- An anchor beside a conduit gland, where machine builders tie their own hoses and cables to a robot.
- The gland has an M32 thread and a Ø45 body 40.5 mm high, which must stay free to swivel.
- Datum: the gland's axis and the face it is screwed down on.
- Takes a common cable tie, 4.8 x 1.3 mm.
- Pull on the tied lines: 50 N in any direction.
- Dry indoor air; two per robot, 600 a year.

The gland already clamps whatever lies under it, so the anchor can be a washer with an ear and needs no screw of its own. It is laser-cut from 2.5 mm S235, bent up once and zinc-plated.

The washer is Ø44 with a Ø32.4 hole, which slips over the M32 thread and stays just inside the gland's edge. The ear rises 25 mm from the axis, 2.5 clear of the Ø45 body, so the gland can still turn.

The ear is 14 wide and 28 high. Near its top is a slot of 8 x 2.5 for the tie, with 3 mm of steel on each side. At the slot, 50 N across the sheet bends the root with 50 x 22 = 1100 N mm. That gives 1100/(14 x 2.5²/6) = 75 MPa, a third of the steel's yield.

The model, in build123d:

```python
"""Tie tab. A washer under a gland, with an upright tab that the user's lines are tied to."""

from build123d import *

UP = (Align.CENTER, Align.CENTER, Align.MIN)
GLAND_THREAD = 32
GLAND_D = 45
TAB_T, TAB_R, TAB_W, TAB_H = 2.5, 25, 14, 28


def bent_strip(points, t):
    """The side view of sheet along a middle line, bent to an inner radius of its thickness."""
    with BuildSketch(Plane.XZ) as side:
        with BuildLine():
            FilletPolyline(*points, radius=1.5 * t)
            offset(amount=t / 2)
        make_face()
    return side.sketch


TAB_LINE = [(0, TAB_T / 2), (TAB_R + TAB_T / 2, TAB_T / 2), (TAB_R + TAB_T / 2, TAB_H + 5)]

with BuildPart() as tab:
    extrude(bent_strip(TAB_LINE, TAB_T), TAB_W / 2, both=True)
    split(bisect_by=Plane.XY.offset(TAB_H), keep=Keep.BOTTOM)
    Cylinder(GLAND_D / 2 - 0.5, TAB_T, align=UP)
    Cylinder(GLAND_THREAD / 2 + 0.2, TAB_T, align=UP, mode=Mode.SUBTRACT)
    with BuildSketch(Plane.YZ.offset(TAB_R)):
        with Locations((0, TAB_H - 5)):
            SlotOverall(TAB_W - 6, TAB_T)
    extrude(amount=TAB_T, mode=Mode.SUBTRACT)

result = tab.part
```
